A steriliser's cabinet needs closing on its left and right, with sides that a technician can take off.

x is from the cabinet's middle, y from the chamber's axis to the rear, heights from the floor.
- In front it is held on a post's face at y = −294.5 by three 4.8 mm tapping screws at x = 301.5, heights 230, 572 and 914.
- Two frame rails back it at x = 334, one from height 745.5 to 770.5 and one from 1,003.5 up; they end at y = 464.
- The rear post's outer side is at x = 314. The rear panel's inner face is at y = 468, and its folded edge reaches forward to y = 447 with its inner face at x = 335.4.
- The front panel's inner face is at y = −301.8, and its folded edge reaches back to y = −281, with its inner face at x = 335.4 too.
- Below, the base's flange ends at height 135. Above, the worktop's skirt begins at 1,008.
- An earth lead comes to each side from within, and needs an M6 × 16 weld stud on the inner face at y = 390, height 240.
- No load but knocks; wiped daily with wet cloths.
- 600 a year, both sides together.

Steel sheet of 1.2 mm DC01 folds easily, and is stiff enough where a rail stands behind it. It is laser cut, bent and powder coated white for the wet cloths.

With no rail below 745 mm, the bottom edge would be too soft. Taken as a strip 300 mm high that rests on both folds, it gives 20 × 760³ / (48 × 210,000 × 43) = 20 mm under a push of only 20 N. So the frame's designer is asked for a third rail on each side, from height 140 to 165, with its outer face at x = 334 like the others. It backs the bottom edge. The sheet from there to the next rail, a plate 580 mm high held on all four sides, gives 0.0143 × 20 × 580² / 33,200 = 2.9 mm under the same push.

In front a 43 mm return wraps onto the post and takes the three screws. Their holes are 6.5 mm, so the panel still fits if the welded frame is a little out. At the rear a 21 mm lip stands beside the post without screws. The rear panel's folded edge passes outside and keeps the side against the rails. With that edge at x = 335.4, the play of 0.2 mm would be too little: four coats of powder at some 0.07 mm take 0.28 mm, and the frame's error comes on top. So the end panels' designer is asked to make both 0.6 mm wider on each side, with the inner faces of their edges at x = 336. That leaves 0.5 mm a side for the frame's error, and its welding jig has to keep within that. Taking it off means undoing three screws and an earth lead once the end panels are away.

The panel runs from 137 to 1,007 mm, just clear of base and skirt. Its middle is then at 572 mm, the height of the middle screw, and the other two lie evenly about it. Turned upside down, the same piece fits the other side, so one cutting program and one set of bends serve both. Only the earth stud makes them left and right: it is welded on after bending, at height 240 on either side, and masked from the powder.

The model, in CadQuery:

```python
"""Side panel, the right-hand one, without its earth stud."""

import cadquery as cq

PANEL_T, PANEL_LOW, PANEL_TOP = 1.2, 137, 1007
PANEL_RETURN = 43
TUBE = 25
RAIL_W = 20
POST_X, POST_FRONT, POST_REAR = 301.5, -282, 455.5
POST_OUT = POST_X + TUBE / 2
FRAME_Y, FRAME_D = (POST_FRONT + POST_REAR) / 2, POST_REAR - POST_FRONT + TUBE
RAIL_L = FRAME_D - 8
SIDE_X = POST_OUT + RAIL_W
PANEL_SCREW_Z = (230, 572, 914)
SCREW_HOLE = 6.5

# outer faces of the folded sheet
x, front, rear = SIDE_X + PANEL_T, POST_FRONT - TUBE / 2 - PANEL_T, FRAME_Y + RAIL_L / 2 + 1 + PANEL_T
bend = 2 * PANEL_T  # outside radius, for an inside radius of one thickness

panel = (
    cq.Workplane("XY", origin=(0, 0, PANEL_LOW))
    # outer side, front to rear
    .moveTo(x - PANEL_RETURN, front)
    .lineTo(x - bend, front)
    .tangentArcPoint((bend, bend))
    .lineTo(x, rear - bend)
    .tangentArcPoint((-bend, bend))
    .lineTo(POST_OUT + 0.5, rear)
    # inner side, rear to front
    .lineTo(POST_OUT + 0.5, rear - PANEL_T)
    .lineTo(x - bend, rear - PANEL_T)
    .tangentArcPoint((PANEL_T, -PANEL_T))
    .lineTo(SIDE_X, front + bend)
    .tangentArcPoint((-PANEL_T, -PANEL_T))
    .lineTo(x - PANEL_RETURN, front + PANEL_T)
    .close()
    .extrude(PANEL_TOP - PANEL_LOW)
)

# screw holes in the front return
screw_holes = (
    cq.Workplane("XZ", origin=(0, front, 0))
    .pushPoints([(POST_X, z) for z in PANEL_SCREW_Z])
    .circle(SCREW_HOLE / 2)
    .extrude(2 * PANEL_T, both=True)
)

result = panel.cut(screw_holes)
```
